Rain falls through the open motor of a drone onto the deck of the pod beneath, which houses the electronics. The motor's lead, 6.5 mm thick, goes down through a 15 mm hole in this 3 mm aluminium deck, and the hole is that large because the 14 mm plug on the lead's end must pass. Close the hole round the lead after the plug is through; the plug can't be taken off. Warm windings lie 2 mm above the deck. The yearly need is 300.

The plug is already on the lead, so the seal has to go on from the side. I make it a slit ring: it is opened, laid round the lead behind the plug and pushed into the hole.

Its outer diameter is 16 mm for the 15 mm hole. That squeeze holds it in place and closes the 0.5 mm slit. The bore is 6.5 mm, the size of the lead.

At 3 mm it is as thick as the deck, so it lies flush and stays clear of the windings. Silicone bears their heat and is soft enough to be pushed in by hand.

Ring and slit are laser-cut from sheet in one go, without a mould.

The model, in OpenSCAD:

```openscad
// Phase seal. Slit, to go over the motor's lead behind its plug; the slit closes in the hole, and it sheds the rain that falls through the bell.

$fn = 96;

POD_DECK = 3;
PHASE_HOLE = 15;
PHASE_D = 6.5;
PHASE_SQUEEZE = 1;
PHASE_SLIT = 0.5;

linear_extrude(POD_DECK)
    difference() {
        circle(d = PHASE_HOLE + PHASE_SQUEEZE);
        circle(d = PHASE_D);
        translate([0, -PHASE_SLIT / 2]) square([PHASE_HOLE, PHASE_SLIT]);
    }
```
